Please design the floor of a coffee kiosk's cabinet. It is welded onto the base frame and forms the bottom of a leak tray, so it must be tight once its fittings are in.

Datum: middle of the plan, x right, y rearward, mm. The skins' inner faces are at x ±848 and y ±798, with corner radii 248 in front and 78 behind. Posts, 40 square, pass through at x ±826, y −520, −240 and 640.

- M5 weld studs, each on a 25 mm plate that is ring-welded to the underside: x −685, −345, 390, 730 at y −209.5 and 589.5; also (120, 288), (120, 372), (240, 496), (240, 580), (250, 388), (250, 472).
- 4.8 tapping screws: x −620, −220 at y 637 and 747.
- M22 fittings: (−165, 650), (700, −400).
- The tray's rim, welded tight on top: outer faces at x ±802, y −752 and 608. The tapping screws, the fitting at (−165, 650) and the posts lie outside it.

Worst load: 285 N along a 440 mm line, 170 from one rail's face and 320 from the next. 200 a year.

A tight floor wants few seams, so I cut it as one flat blank of 2 mm DC01, 1,694 x 1,594 mm. It welds readily to the steel frame, and laser cutting gives all holes in one setting. The usual 1,500 x 3,000 mm sheet is too narrow for it, so sheet at least 1,620 mm wide must be ordered, and the laser's bed must take it.

The outline stays 1 mm inside the skins. The posts' outer faces then lie only 1 mm from the edge, so I open the six post cut-outs to the side instead of leaving a sliver. They clear each post by 1 mm, which a weld can bridge.

Stud holes are 5.2 mm, which lets the M5 threads through; the ring welds of the studs' plates seal round them from below. The tapping screws get 3.8 mm pilots, the M22 fittings 22.5 mm.

Taken as a lone strip 440 wide, the sheet sees 285 x 170 x 320 / 490 = 31,600 N mm, or about 108 MPa. That strip would sag some 9 mm. The sheet around it will help, but the sag must be tested under load.

CAD program (build123d, mm):

```python
"""Floor pan. It closes the cabinet from below, and is welded round the posts. Inside its rim each hole is shut: the drain by its cap, the others by the ring welds of the studs."""

import math
from build123d import *

WIDTH = 1700
DEPTH = 1600
FRONT_R, REAR_R = 250, 80
SKIN = 2
SIDE_X, FRONT_Y, REAR_Y = WIDTH / 2, -DEPTH / 2, DEPTH / 2
FRONT_SEAM = -520
FIT_GAP = 2
TUBE = 40
RING_INSET = SKIN + FIT_GAP + TUBE / 2
RING_X = SIDE_X - RING_INSET
RAIL_LENGTH = 2 * RING_X - TUBE
PLINTH_RAIL_Y = 190
FRONT_POST_Y, REAR_POST_Y = -240, 640
PILOT = 3.8
DECK_X = RAIL_LENGTH / 2 - 4
PANEL_X = -420
PANEL_Y = 612
GLAND_AT = (-165, 650)
PUMP_AT = (120, 330)
BOOSTER_AT = (240, 538)
VALVE_AT = (250, 430)
TRAY_DRAIN_AT = (700, -400)
PLINTH_X = 560
SUPPLY_PLINTH_X = -515
PLINTH_W = 380
UP = (Align.CENTER, Align.CENTER, Align.MIN)
DOWN = (Align.CENTER, Align.CENTER, Align.MAX)


def holes(d, depth, places):
    """Each place has its z pointing out of the hole."""
    with Locations(*places):
        Cylinder(d / 2, depth, align=DOWN, mode=Mode.SUBTRACT)


def on_level(points, z, about=(0, 0)):
    return [Pos(about[0] + x, about[1] + y, z) for x, y in points]


def deck_outline(inset, behind_posts):
    """The plan of the cabinet, set in from the outside; behind the front posts it may narrow to pass between them."""
    x, front, rear, step = SIDE_X - inset, FRONT_Y + inset, REAR_Y - inset, FRONT_POST_Y - TUBE / 2 - 6
    side = [(x, front), (x, step), (DECK_X, step), (DECK_X, rear)] if behind_posts else [(x, front), (x, rear)]
    with BuildSketch() as sketch:
        Polygon(*side, *[(-a, b) for a, b in side[::-1]], align=None)
        fillet(sketch.vertices().group_by(Axis.Y)[0], FRONT_R - inset)
        fillet(sketch.vertices().group_by(Axis.Y)[-1], 50 if behind_posts else REAR_R - inset)
    return sketch.sketch


def panel_foot_screws(z):
    return on_level([(x, y) for x in (-200, 200) for y in (25, 135)], z, (PANEL_X, PANEL_Y))


def pump_studs(z, *spots):
    return [place for at in spots for place in on_level([(0, -42), (0, 42)], z, at)]


PLINTHS, SUPPLY_PLINTHS = ([Pos(x, PLINTH_RAIL_Y, 0) * Rot(0, 0, turn) * Pos(0, -PLINTH_W / 2 - 0.5, 0) for turn in (180, 0)] for x in (PLINTH_X, SUPPLY_PLINTH_X))
POSTS = [(x, y) for x in (RING_X, -RING_X) for y in (FRONT_POST_Y, REAR_POST_Y)]
SEAM_POSTS = [(x, FRONT_SEAM) for x in (RING_X, -RING_X)]


def plinth_studs(z, *frames):
    return [frame * place for frame in frames for place in on_level([(x, -PLINTH_W / 2 - 19) for x in (-170, 170)], z)]


def floor_studs(z):
    return pump_studs(z, PUMP_AT, BOOSTER_AT, VALVE_AT) + plinth_studs(z, *PLINTHS, *SUPPLY_PLINTHS)


with BuildPart() as pan:
    extrude(deck_outline(SKIN + 1, False), SKIN)
    with Locations(*[(x + math.copysign(1, x), y, 0) for x, y in POSTS + SEAM_POSTS]):
        Box(TUBE + 4, TUBE + 2, SKIN, align=UP, mode=Mode.SUBTRACT)
    holes(PILOT, SKIN, panel_foot_screws(SKIN))
    holes(5.2, SKIN, floor_studs(SKIN))
    holes(22.5, SKIN, on_level([GLAND_AT, TRAY_DRAIN_AT], SKIN))

result = pan.part
```
